- Carries the ball nut that pushes a robot's reach carriage to and fro.
- Datum: the screw's axis. The carriage's underside lies 140 mm above it.
- Ball nut: body 50 mm, flange 80 mm, six M8 screws on a 65 mm circle. It must be free to find its own centre before it is tightened.
- Two upright cheeks, 20 mm thick, are welded to the sides of this part, with their inner faces 55 mm either side of the axis. They are screwed to the carriage as well.
- Load: 8 kN along the screw, both ways.
- The nut's seat may tilt by 0.5 mrad at most.
- Needed: 12 a year.

Stiffness decides this part. The force acts 140 mm below the carriage. A plain web 110 wide and 25 thick, hanging alone, would tilt by 8,000 x 140² / (2 x 210,000 x 143,000) = 2.6 mrad, five times too much. So the web only spans the gap between the cheeks and leaves the bending to them. I estimate 0.42 mrad for the welded bracket, which is close to the limit and has to be measured.

The web is laser-cut from S355, 110 x 183 x 25 mm when finished. The blank is cut 1 mm higher, which the mill takes off the top after welding. Welding pulls it, so the nut's seat is spot-faced afterwards, 82 mm wide and 1 mm deep, square to the top.

The bore is 50.4 mm, which gives the nut 0.4 mm of room to run true on its screw. In the top edge, two M12 threads 24 deep draw the web up to the carriage, and two 8 mm dowel holes fix its place.

The model, in FreeCAD:

```python
"""Nut bracket, drawn lying flat: z runs along the screw's axis, and y points up to the carriage. Welded between its cheeks; their tops and the nut's seat are then milled square to each other. The drive's 8 kN tilt the seat by an estimated 0.42 mrad, of 0.5 allowed."""

import math
import FreeCAD as App
import Part
from FreeCAD import Vector

SHOULDER_Z = 1440
FACING = 1  # what the mill takes off a rolled face or a cut edge where something seats
REACH_SCREW = {"nut": 50, "flange": 80, "pcd": 65, "angles": (0, 45, 135, 180, 225, 315)}
NUT_PLAY = 0.4  # each ball nut has this room in its bracket, and is tightened when run up to the fixed bearing
PLATE_T = 20
BLOCK_RISE = 66
CARRIAGE_T = PLATE_T - FACING
CARRIAGE_Z = SHOULDER_Z - BLOCK_RISE - CARRIAGE_T
REACH_AXIS_Z = 1215
NUT_T = 25
NUT_SCREWS_V = (-18, 18)
NUT_DOWELS_V = (-38, 38)
NUT_HALF, NUT_LOW, NUT_HANG = 55, -43, CARRIAGE_Z - REACH_AXIS_Z
NUT_FACED = 2  # each ball nut's seat is spot-faced after welding, so much wider than its flange
EDGE_DOWEL = 14
THREAD = {3: 0.5, 4: 0.7, 5: 0.8, 6: 1, 8: 1.25, 10: 1.5, 12: 1.75, 16: 2, 20: 2.5}
CORE = {3: 2.5, 4: 3.3, 5: 4.2, 6: 5, 8: 6.8, 10: 8.5, 12: 10.2, 16: 14, 20: 17.5}
LEAD_IN = 0.5
REAM_STOCK, REAM_SHORT, DRILL_POINT = 0.3, 0.5, 118  # on the diameter; short of the drill; degrees
DOWN = Vector(0, 0, -1)
IN_FROM_TOP = Vector(0, -1, 0)


def polar(r, angle):
    return r * math.cos(math.radians(angle)), r * math.sin(math.radians(angle))


def drill(shape, p, way, d, depth):
    return shape.cut(Part.makeCylinder(d / 2, depth, p, way))


def blind_thread(shape, p, way, d, depth):
    shape = drill(shape, p, way, d, depth)
    return drill(shape, p, way, CORE[d], depth + 3 * THREAD[d])


def blind_reamed(shape, p, way, d, depth):
    """The drill runs on past the reamer, and ends in its point."""
    r = (d - REAM_STOCK) / 2
    shape = drill(shape, p, way, d, depth)
    shape = drill(shape, p, way, 2 * r, depth + REAM_SHORT)
    point = Part.makeCone(r, 0, r / math.tan(math.radians(DRILL_POINT / 2)), p + way * (depth + REAM_SHORT), way)
    return shape.cut(point)


def seat(shape, p, way, d, depth):
    """A bored seat with its lead-in."""
    shape = drill(shape, p, way, d, depth)
    return shape.cut(Part.makeCone(d / 2 + LEAD_IN, d / 2, LEAD_IN, p, way))


bracket = Part.makeBox(2 * NUT_HALF, NUT_HANG - NUT_LOW, NUT_T, Vector(-NUT_HALF, NUT_LOW, 0))
bracket = drill(bracket, Vector(0, 0, NUT_T), DOWN, REACH_SCREW["flange"] + NUT_FACED, FACING)
bracket = seat(bracket, Vector(0, 0, NUT_T - FACING), DOWN, REACH_SCREW["nut"] + NUT_PLAY, NUT_T)
for a in REACH_SCREW["angles"]:
    x, y = polar(REACH_SCREW["pcd"] / 2, a + 90)
    bracket = drill(bracket, Vector(x, y, NUT_T), DOWN, 8, NUT_T)
for v in NUT_SCREWS_V:
    bracket = blind_thread(bracket, Vector(v, NUT_HANG, NUT_T / 2), IN_FROM_TOP, 12, 24)
for v in NUT_DOWELS_V:
    bracket = blind_reamed(bracket, Vector(v, NUT_HANG, NUT_T / 2), IN_FROM_TOP, 8, EDGE_DOWEL)

result = bracket.removeSplitter()
Part.show(result)
```
